Needed: the link between a robot joint's hollow aluminium motor shaft and its holding brake, 600 a year. Distances run rearward from the shoulder of the shaft's tail.

- Shaft: tail 25.02 mm (js6), 9 mm long. Just ahead of the shoulder, two flats 26 mm apart and 2.5 mm long. A bearing begins 3 mm ahead.
- Brake disc: lies from 1.1 to 3.4 mm and must float axially. Its hexagonal hole is 31.55 mm across flats and 34.1 mm across corners. The brake's bore is 35 mm.
- Cable tube bearing: 20 × 27 × 4 mm, from 9.5 to 13.5 mm, outer ring turning with this part.
- Encoder hub: 30 mm bore, from 14 to 18.5 mm, held by two set screws. It carries a magnetic ring that must run true.
- Brake torque 1.2 N m. A slip here would drop the arm.
- Dry, up to 2,000 rpm.

A loose brake means a falling arm, so torque has two ways across. The hub is pressed on the tail with 0.007 to 0.033 mm of interference, and two dogs reach over the shaft's flats. They stand 0.1 mm off them, so only the pressed bore centres the hub.

I turn it from 303 stainless and mill the hexagon and the dogs. The hexagon takes the disc's knocks better than aluminium, and this steel is practically non-magnetic, so it does not lead the brake's field to the encoder ring.

The hexagon is 31.5 mm across flats with its corners turned to 34 mm, which clears the brake's bore. Behind it a 26.99 mm seat grips the bearing's outer ring, and a 29.98 mm seat takes the encoder hub. Tail bore, bearing seat and encoder hub's seat are cut in one chucking to keep the cable tube and the magnetic ring true. A 0.5 mm chamfer in the bore clears the fillet at the shaft's shoulder.

The model, in build123d:

```python
"""Large brake hub. The shoulder of the shaft's tail lies at z = -37.5, and rearward is -z."""

import math
from collections import namedtuple
from types import SimpleNamespace
from build123d import *

Ring = namedtuple("Ring", "circle count start")  # a bolt circle: diameter, holes, angle of the first
RING_W = 4  # joint rings
FIT = 0.04
TIGHT = 0.01  # of each bearing, only the ring that spins is pressed: k6 or M6
LEAD = 0.5  # lead-in chamfer
BREAK = 0.3  # broken edge
TUBE_WALL = 3
PILOT_SEAT = 2
GEAR_PILOT, COLLAR_WALL = 4, 1.5  # length of the collar and the two spigots that centre the gear; wall of the collar
CORD_W = 1.5
BOSS_SEAT = 2
CROWN_T = 4.5
SEAL_W = 4
SEAL_WEB = 1
BEARING_W = 7
TUBE_BEARING_W = 4
SPRING_H = 1.5
SPRING_LIP = 1
WAVE_M = 2.5
WAVE_SEAT = 2.5
WAVE_WEB = 3
HOLDER_FLOOR = 3
ROTOR_OVER = 2
SHOULDER_W = 1
PLATE_T = 6
LEVER_W = 4
DOG_L, HEXAGON_L, TAIL_L = 2.5, 4.5, 9  # the brake hub: its dogs on the shaft's flats, then its hexagon; and its seat
DOG_PLAY = 0.2  # across the flats: the pressed seat alone centres the hub
TRACK_T = 1.5
HUB_GAP = 0.5
HUB_T = 4.5
READ_HEAD, READ_GAP = (4, 9, 3), 0.5  # size, air gap
WINDOW_W = 12
BOARD_T = 1.6
CLIP_REACH = 10


def cartridge_sizes(**given):
    """Adds the heights of a cartridge to its sizes: z = 0 is the seat of its flange, and the output looks up."""
    s = SimpleNamespace(**given)
    s.face_bolts, s.tube_bolts, s.face_pin = Ring(s.circle, 8, 22.5), Ring(s.circle, 8, 10), Ring(s.circle, 1, 0)
    s.output_pin = Ring(s.output_bolts.circle, 1, 90)
    s.leg = s.bend - RING_W / 2
    s.spline_top = s.deck + s.spline_w
    s.cup_top = s.deck + s.cup_l
    s.race_z = s.cup_top - BOSS_SEAT
    s.race_top = s.race_z + s.race_w
    s.output = s.race_top + s.rise
    s.crown = s.output + CROWN_T
    s.collar, s.collar_top, s.rebate = s.spline_d + 2 * COLLAR_WALL, s.deck + GEAR_PILOT, s.pilot + 2 * CORD_W
    s.holder_z = s.deck + WAVE_SEAT + WAVE_WEB
    s.tube_seal_z = s.holder_z + HOLDER_FLOOR + WAVE_M + LEAD
    s.tube_sleeve_z = s.tube_seal_z + LEAD
    s.seal_top = s.deck - PILOT_SEAT
    s.front_top = s.seal_top - SEAL_W - SEAL_WEB
    s.wall_z = s.front_top - BEARING_W + 1
    s.stack_top = s.wall_z - 1 - s.winding
    s.stack_z = s.stack_top - s.stack
    s.rear_top = s.stack_z - ROTOR_OVER - SHOULDER_W
    s.plate_z = s.rear_top - BEARING_W - SPRING_H - SPRING_LIP
    s.plate_top = s.plate_z + PLATE_T
    s.neck_end = s.rear_top - BEARING_W - LEAD - DOG_L
    s.tail_end = s.neck_end - TAIL_L
    s.tube_bearing_z = s.tail_end - LEAD - TUBE_BEARING_W
    s.brake_z = s.plate_z - s.brake_l
    s.track_top = s.brake_z - HUB_GAP - HUB_T
    s.track_z = s.track_top - TRACK_T
    s.board_z = s.track_z - READ_GAP - READ_HEAD[2]
    s.tube_end = s.board_z - 2 * BOARD_T
    s.plate_d = s.brake_d + 16
    s.barrel, s.jacket = s.plate_d + 2 * TUBE_WALL, s.stator + 7
    s.brake_bolts, s.carrier_bolts = Ring(s.brake_d - 5, 3, 0), Ring(s.plate_d - 5.5, 3, 0)
    s.neck, s.flats, s.tail = s.shaft - 1, s.shaft - 4, s.shaft - 5
    s.hub, s.hub_seat, s.hexagon, s.corners = s.tube_bearing + 4, s.tube_bearing + 3, s.tube_bearing + 4.5, s.brake_bore - 1
    s.lever_swing = round(math.degrees(math.asin(WINDOW_W / s.plate_d) - math.asin(LEVER_W / s.plate_d)), 2)
    s.lead_r = (s.stator / 2 - s.stator_rim + s.stator_bore / 2 + 1.3) / 2
    s.clip_holes = [(way * s.clip_r, way * CLIP_REACH) for way in (1, -1)]
    return s


LARGE = cartridge_sizes(
    name="Large", d=120, bend=70, scoop=114, waist=72,  # tube, bend radius; the cap's edge: its radius, and its lowest point from the bend's centre
    spigot=112, circle=101, throat=93, deck=8,
    gear=25, teeth_d=63.5, spline_d=85, spline_w=10, pilot=66, cup_l=32, boss=40, boss_t=5,
    gear_bolts=Ring(75, 12, 0), gear_m=4, gear_sink=5, cup_bolts=Ring(31, 8, 0), cup_m=5, cup_pins=Ring(31, 4, 22.5), cup_pin=(4, 10), wave_bolts=Ring(25.5, 4, 45),
    race_d=85, race_inner=62, race_w=13, rise=2, output_bolts=Ring(48, 12, 15), bell=87, clip_r=35,
    stator=85, stator_bore=63, stator_rim=2.2, stack=13, winding=5.5, rotor_bore=51, torque=1.4, amps=9.2, peak_torque=3.9, lead_awg=16,
    shaft=30, bearing=42, sleeve=35, seal=42, spring_bore=35, spring_t=0.5, tube=20, bore=17, tube_bearing=27,
    dish=35, tube_sleeve=22, tube_seal=32,
    brake_d=70, brake_l=14, brake_bore=35)
UP = (Align.CENTER, Align.CENTER, Align.MIN)


def half_section(*corners):
    """The sketch of a turned piece: corners as (diameter, z) or (diameter, z, chamfer); a negative chamfer is a radius."""
    with BuildSketch(Plane.XZ, mode=Mode.PRIVATE) as section:
        with BuildLine():
            Polyline(*[(c[0] / 2, c[1]) for c in corners], close=True)
        make_face()
        for d, z, size in (c for c in corners if len(c) == 3):
            corner = section.vertices().sort_by_distance((d / 2, z, 0))[0]
            chamfer(corner, size) if size > 0 else fillet(corner, -size)
    return section.sketch


s = LARGE
milled = True

top, waist, seat, floor = s.neck_end + DOG_L - 0.2, s.neck_end - HEXAGON_L, s.hub_seat - FIT / 2, s.tube_bearing_z + TUBE_BEARING_W
mouth = s.tail + 2 * LEAD  # leads the shaft in, and clears the fillet at its shoulder
with BuildPart() as hub:
    revolve(half_section((mouth, top), (s.corners, top, BREAK), (s.corners, waist, LEAD), (s.hub, waist), (s.hub, s.track_top + HUB_T), (seat, s.track_top + HUB_T), (seat, s.track_top, BREAK),
                         (s.tube_bearing - TIGHT, s.track_top, BREAK), (s.tube_bearing - TIGHT, floor), (s.tail, floor), (s.tail, s.neck_end - LEAD), (mouth, s.neck_end)), Axis.Z)
    if milled:
        with BuildSketch(Plane.XY.offset(s.track_top)):
            RegularPolygon(s.hexagon / 2, 6, major_radius=False)
        extrude(amount=top - s.track_top, mode=Mode.INTERSECT)
        with Locations((0, 0, s.neck_end)):
            Box(s.brake_d, s.flats + DOG_PLAY, DOG_L, align=UP, mode=Mode.SUBTRACT)

result = hub.part
```
